Between the steel frame of a delivery robot and the locker banks on top lies a deck. It also closes nose and tail from above, where people will sit. Origin: the middle of the robot.

- The covers below it end at x ±815 and y ±465. At both ends they fall back 17° to each side from a 92 mm flat, with 70 mm corners and 120 mm radii at the ends of the flat.
- The banks stand on it out to x ±630.
- Frame tubes support the ends at y ±110 out to x ±778, and at y ±290 out to x ±723.
- Nut heads stand up from the frame: eight, 19 mm across and 2 mm high, at x ±478.5, y ±130 and ±380; four, 13 mm across and 1.5 high, at x 0, y ±100 and ±330.
- A cable gland M20 at x 437, y 0.
- 800 N at x ±750; rain; as light as practical.
- 20 a year.

One flat sheet does the job, because the tubes under it carry the person. I take 2 mm 5052 aluminium: about 1.4 m² of it weighs 7.5 kg, where steel of that thickness would weigh 22. It is laser cut to the covers' outline, 1,630 x 930 mm, and powder coated.

The thickness equals the height of the larger nut heads. They sit in 21 mm holes, flush with the surface, so a bank's bolts pull it down on nut and deck together. The smaller heads get 15 mm holes and stay 0.5 mm below the surface, so whatever is screwed on there clamps the sheet. The gland has a 20.4 mm hole.

At the ends the sheet reaches 37 mm beyond the longest tubes. It is glued to the tubes, which keeps it from drumming and needs no screw heads where people sit.

The part in CadQuery (millimetres):

```python
"""Deck. The middle of the robot is x = y = 0, and the deck's underside is z = 0."""

import math
import cadquery as cq

HALF_W = 465
DECK_T = 2
COVER_T = 2
SLOT_X = 502  # the covers of nose and tail start here
CORNER_R = 70
NOSE_X, NOSE_VEE, NOSE_FLAT, NOSE_R = 815, 17, 46, 120
RIVET_NUT = {6: (9, 13, 1.5, 14, 6.5), 10: (13, 19, 2, 20, 10)}
NUT_HEAD_D, NUT_HEAD = RIVET_NUT[6][1:3]
TUBE = 40
BULKHEAD_X = SLOT_X - COVER_T - NUT_HEAD
CROSS_X = BULKHEAD_X - TUBE / 2
CONE_Y, BANK_BOLT_Y = (100, 330), (130, 380)
BOX = (450, 320, 105)
BOX_X = 180
PLUG_ELBOW = 32
TRUNK_X = BOX_X + BOX[0] / 2 + PLUG_ELBOW
CLEAR = {3: 3.4, 4: 4.5, 5: 5.5, 6: 6.6, 8: 9, 10: 11, 12: 12.4, 20: 20.4}
SIDES = (-1, 1)  # left, right


def tan(degrees):
    return math.tan(math.radians(degrees))


def facet_x(y):
    return (abs(y) - NOSE_FLAT) * tan(NOSE_VEE) - NOSE_X


nose = [(facet_x(HALF_W), -HALF_W), (-NOSE_X, -NOSE_FLAT), (-NOSE_X, NOSE_FLAT), (facet_x(HALF_W), HALF_W)]
deck = (
    cq.Workplane("XY")
    .polyline(nose + [(-x, -y) for x, y in nose])
    .close()
    .extrude(DECK_T)
    .edges("|Z")
    .edges("<Y or >Y")
    .fillet(CORNER_R)
    .edges("|Z")
    .edges("<X or >X")
    .fillet(NOSE_R)
)
deck = (
    deck.faces(">Z")
    .workplane(origin=(0, 0, 0))
    .pushPoints([(a * CROSS_X, b * y) for a in SIDES for b in SIDES for y in BANK_BOLT_Y])
    .hole(RIVET_NUT[10][1] + 2)  # round the heads of the rivet nuts
    .pushPoints([(0, s * y) for s in SIDES for y in CONE_Y])
    .hole(NUT_HEAD_D + 2)
    .pushPoints([(TRUNK_X, 0)])
    .hole(CLEAR[20])
)

result = deck
```
